Two halves of a transformer's output winding lie one over the other and need insulation between them. Up to 118 V at 100 kHz stands between their far ends; both belong to the same circuit, so this is not a safety barrier.

Measure from the coil axis and the top of the lower flange. The inner half ends at 12.11 mm radius, and the winding room is 29 mm high. The inner half's six finishing strands leave outward, 35° to the left of front, in a bundle up to 5 mm wide and above 27 mm. The outer half is wound straight on top. Radial room is scarce: take no more than 0.3 mm.

The coil is later varnished and baked, and runs at about 105 °C. Volume is 100,000 a year.

At 118 V between enamelled wires, two layers of adhesive polyester film are enough: 0.12 mm in all, well inside the 0.3 mm allowed. The second layer covers a pinhole or a lap in the first. The film is rated for 130 °C, above the coil's running heat.

It is slit to the full 29 mm and wound in place from flange to flange, so no turn of the outer half can slip down past an edge onto the inner one. It runs from 12.11 to 12.23 mm radius.

The one break in the ring is a 5 mm wide notch from 27 mm up to the top edge, 35° left of front. The inner half's strands leave through it without lifting the tape.

The part in build123d (millimetres):

```python
"""Layer tape."""

from build123d import *

TUBE_R = 9
WIND_W = 29
FLANGE_Y = 31.2
PRIMARY_T, SECONDARY_T = 1.75, 1  # two layers in each part of the primary, 26 and 24 wide
BARRIER_T, LAYER_TAPE_T = 0.36, 0.12  # six and two layers of polyester tape
OUTER_HIGH, MARGIN_W = 25, 2  # a margin carries the secondary's ends over the outer primary's edge
INNER_BARRIER_R = TUBE_R + PRIMARY_T
SECONDARY_A_R = INNER_BARRIER_R + BARRIER_T
LAYER_TAPE_R = SECONDARY_A_R + SECONDARY_T
BED_Z = OUTER_HIGH + MARGIN_W
BUNDLE_ANGLE = 35
BED_W = 5
radius = LAYER_TAPE_R
thick = LAYER_TAPE_T
low = 0
high = WIND_W
bulge = 0
beds = [-1]

with BuildPart() as ring:
    with BuildSketch(Plane.XY.offset(low)):
        for r, mode in ((radius + thick, Mode.ADD), (radius, Mode.SUBTRACT)):
            Circle(r, mode=mode)
            if bulge:
                with Locations((0, 2 * bulge)):
                    Circle(r - bulge, mode=mode)
    extrude(amount=high - low)
    for side in beds:
        with Locations(Pos(0, 0, BED_Z) * Rot(0, 0, side * BUNDLE_ANGLE)):
            Box(BED_W, FLANGE_Y, WIND_W, align=(Align.CENTER, Align.MAX, Align.MIN), mode=Mode.SUBTRACT)

result = ring.part
```
